The right column of a dispensing robot's bridge stands outside the base, holds the beam's end and hides the motor leads. Taking distances back from its front face and up from its foot, the base has M6 threads at 20 and 65 mm back, 23 and 54 mm up, 4 mm pins at 42 mm back, 7 and 70 mm up, and an 18 mm wire opening at 42 mm back, 38 mm up; the beam's end has M6 threads 35 mm back at 327, 349, 393 and 415 mm up, pins at (42, 385) and (28, 322), and its top at 424 mm. When the head accelerates, the column takes 23 N sideways at 371 mm up. A 2 mm cap closes the top with two M3 screws, midway across, 6.5 and 78.5 mm back. The beam's cover needs two M4 threads in the front face, 22.5 mm out from the inner face, 354 and 388 mm up; its screws reach 7 mm in. A pendant bracket needs two M4 threads in the inner face at 20 and 65 mm back, 265 mm up, and a round M12 connector goes in the rear at 393 mm; 400 a year.

Leads have to run inside and the section never changes, so this is a hollow 6063 extrusion, 28 x 85 mm, sawn to 422 mm, machined and anodised.

The side walls are 6 mm and the front and rear walls 12 mm. The thick rear wall takes the connector's thread. Every M6 screw clamps only the inner wall; an 11 mm hole in the outer wall lets its head and the key through. Clamping across the hollow would squeeze it.

Treated as a plain cantilever from the upper foot screws, 317 mm long, the column has a second moment of about 135,000 mm⁴ sideways. It bends 23 x 317³ / (3 x 69,000 x 135,000) = 0.03 mm during acceleration.

At the foot and at the beam, one pin fits a round hole and the other a slot 5 mm long. The slots take up errors in pin spacing. A 22 mm hole in the inner wall admits the leads.

The cover's two M4 holes run into the outer side wall and end blind, so a thread through the front wall's full 12 mm would have to reach the hole's floor, which no tap does. Their thread is 8 mm deep, which holds the screws' 7 mm. The drilling goes on to 10.1 mm: that gives the tap's tapered end three pitches and keeps the drill's point out of the hollow's corner.

The model, in CadQuery:

```python
"""Right column. x counts from its inner face, y from its front and z from its foot.
The constants place it in the robot, whose zero lies 420 mm before its front and 22 mm under its foot."""

import cadquery as cq

BOTH = (-1, 1)
PITCH = {3: 0.5, 4: 0.7, 5: 0.8, 6: 1, 8: 1.25, 12: 1}  # M12 x 1 is the round connectors' fine thread
CORE = {3: 2.5, 4: 3.3, 5: 4.2, 6: 5, 8: 6.8, 12: 11}
CLEAR = {3: 3.4, 4: 4.5, 5: 5.5, 6: 6.6, 8: 9}
SINK = {3: 6.2, 4: 8, 5: 9.5, 6: 11}
DOWEL_SLIP = 4.02
DOWEL_SLOT = 5  # the second pin of a pair stands in a slot this long
BASE_W = 520
FOOT_H, FLOOR_T = 20, 2
HALF = BASE_W / 2
FLOOR_Z = FOOT_H + FLOOR_T
DEPTH = 46
COLUMN_W, COLUMN_D, COLUMN_Y, CAP_T = 28, 85, 420, 2
COLUMN_WALLS = (6, 12)
COLUMN_SCREWS, COLUMN_WAY = [(y, z) for y in (440, 485) for z in (45, 76)], (462, 60)
COLUMN_DOWELS, BEAM_DOWELS = [(462, z) for z in (29, 92)], ((14, 4), (-49, 18))  # the beam's are heights and depths in its section
MOTOR_PORT_Z = 415  # connectors in the columns' backs; the right column has only the motor's
BEAM_H = 106
BEAM_Z = 393
X_COVER_SCREWS = (565, 34)
BEAM_TOP, BEAM_BACK = BEAM_Z + BEAM_H / 2, COLUMN_Y + DEPTH
BEAM_PORTS = (-44, -22, 22, 44)
PORT_D = 11
HANGER_Z = 287
HANGER_SCREW_Y = (440, 485)


def drill(body, plane, points, d, depth):
    """Round holes from a workplane; a negative depth runs against its normal."""
    return body.copyWorkplane(plane).pushPoints(points).circle(d / 2).cutBlind(depth)


def tap(body, plane, points, m, depth):
    """Blind tapped holes, drilled three pitches deeper, against the workplane's normal or along it."""
    deeper = 3 * PITCH[m] * (1 if depth > 0 else -1)
    body = drill(body, plane, points, m, depth)
    return drill(body, plane, points, CORE[m], depth + deeper)


COLUMN_BOLTS = COLUMN_SCREWS + [(BEAM_BACK - PORT_D, BEAM_Z + w) for w in BEAM_PORTS]
BRIDGE_DOWELS = COLUMN_DOWELS + [(BEAM_BACK - d, BEAM_Z + w) for w, d in BEAM_DOWELS]
COLUMN_L = BEAM_TOP - CAP_T - FLOOR_Z
CAP_SCREWS = [(COLUMN_W / 2, y) for y in (COLUMN_WALLS[1] / 2 + 0.5, COLUMN_D - COLUMN_WALLS[1] / 2 - 0.5)]

side, end = COLUMN_WALLS


def wall(spots):
    return [(y - COLUMN_Y, z - FLOOR_Z) for y, z in spots]


inner = cq.Workplane("YZ")
outer = cq.Workplane("YZ", origin=(COLUMN_W, 0, 0))
front = cq.Workplane("XZ")
back = cq.Workplane("XZ", origin=(0, COLUMN_D, 0))
top = cq.Workplane("XY", origin=(0, 0, COLUMN_L))

# The outline with its grooves, and the hollow that the wires climb in
hollow = (
    cq.Workplane("XY")
    .center(COLUMN_W / 2, COLUMN_D / 2)
    .rect(COLUMN_W - 2 * side, COLUMN_D - 2 * end)
    .extrude(COLUMN_L)
    .edges("|Z")
    .fillet(2)
)
face_grooves = (
    cq.Workplane("XY")
    .pushPoints([(COLUMN_W / 2, y) for y in (0, COLUMN_D)])
    .rect(4, 2 * 1.6)
    .extrude(COLUMN_L)
)
flank_grooves = (
    cq.Workplane("XY")
    .pushPoints([(x, y) for x in (0, COLUMN_W) for y in (8, COLUMN_D - 8)])
    .rect(2, 3)
    .extrude(COLUMN_L)
)
column = (
    cq.Workplane("XY")
    .box(COLUMN_W, COLUMN_D, COLUMN_L, centered=False)
    .edges("|Z")
    .fillet(1)
    .cut(hollow)
    .cut(face_grooves)
    .cut(flank_grooves)
)

column = drill(column, inner, wall(COLUMN_BOLTS), CLEAR[6], side)
column = drill(column, outer, wall(COLUMN_BOLTS), SINK[6], -side)
column = drill(column, inner, wall([COLUMN_WAY]), 22, side)

# The slots take up the error in two pins' pitch
column = drill(column, inner, wall(BRIDGE_DOWELS[::2]), DOWEL_SLIP, side)
column = (
    column.copyWorkplane(inner)
    .pushPoints(wall(BRIDGE_DOWELS[1::2]))
    .slot2D(DOWEL_SLOT, DOWEL_SLIP, 90)
    .cutBlind(side)
)

cover_screws = [(X_COVER_SCREWS[0] / 2 - HALF, BEAM_Z + s * X_COVER_SCREWS[1] / 2 - FLOOR_Z) for s in BOTH]
column = tap(column, front, cover_screws, 4, -8)  # blind, as they run into the outer side wall
column = tap(column, top, CAP_SCREWS, 3, -7)
column = drill(column, back, [(COLUMN_W / 2, MOTOR_PORT_Z - FLOOR_Z)], 12, end)
column = drill(column, inner, wall([(y, HANGER_Z) for y in HANGER_SCREW_Y]), 4, side)

result = column
```
